A satellite antenna with a compass stands on a thin mast on one arm of our spray drone. This part joins mast and arm. Datum is the mast's axis where it meets the arm's flat top.

The arm is a hollow aluminium casting, 3 to 4 mm thick there, with no access from inside. Its flat is about 28 mm wide 23 mm inboard of the datum and narrows to 15 mm at 23 mm outboard. The mast is an 8 mm tube and must stand square to the flat. Allow for a knock of 20 N from any side at the antenna, 180 mm up. Nothing magnetic, please. It's outdoors, with spray about. 300 a year.

The arm can only be reached from outside, so this part is held by two 3 mm blind rivets and adhesive. The rivets must be aluminium with aluminium mandrels, because the usual steel mandrel leaves its magnetic head in the arm. I turn it from 6061 bar, which is non-magnetic, then mill the round flange down to 18 mm wide so that it follows the narrow flat. The flange stays 46 mm long and 3 mm thick, with the rivets 18 mm either side of the mast.

A sideways knock gives 20 x 0.18 = 3.6 N m. Across the narrowest half of the flat, 7.5 mm, that pulls each rivet with about 240 N, before the adhesive helps.

The mast goes 19 mm deep into an 8.1 mm bore, which leaves a thin bond line and holds it square. The bore stops 12 mm above the arm. Outside, the column is 16 mm across, then tapers to 11 mm at the mouth.

CAD program (build123d, mm):

```python
"""Antenna foot."""

from build123d import *

RIVET_HOLE = 3.1
BOND = 0.1  # play of a bonded or clamped tube in its bore
MAST_D = 8
MAST_SEAT = 12
ANTENNA_FLANGE = (46, 18, 3)
ANTENNA_RIVET = 18
ANTENNA_FOOT_OUT = [(ANTENNA_FLANGE[0], 0), ANTENNA_FLANGE[::2], (16, ANTENNA_FLANGE[2]), (16, 19), (11, 31)]


def outline(points, plane=Plane.XY):
    with BuildSketch(plane) as sketch:
        with BuildLine():
            Polyline(*points, close=True)
        make_face()
    return sketch.sketch


def half_section(outside, inside=()):
    """What a turned piece is revolved from. A bore that stops short of an end is blind."""
    low, high, inside = outside[0][1], outside[-1][1], list(inside)
    if not inside:
        inside = [(0, low), (0, high)]
    if inside[0][1] > low:
        inside = [(0, low), (0, inside[0][1]), *inside]
    if inside[-1][1] < high:
        inside = [*inside, (0, inside[-1][1]), (0, high)]
    return outline([(d / 2, z) for d, z in [*outside, *reversed(inside)]], Plane.XZ)


with BuildPart() as foot:
    revolve(half_section(ANTENNA_FOOT_OUT, [(MAST_D + BOND, MAST_SEAT), (MAST_D + BOND, ANTENNA_FOOT_OUT[-1][1])]), Axis.Z)
    Box(100, ANTENNA_FLANGE[1], 100, mode=Mode.INTERSECT)
    with GridLocations(2 * ANTENNA_RIVET, 0, 2, 1):
        Hole(RIVET_HOLE / 2)

result = foot.part
```
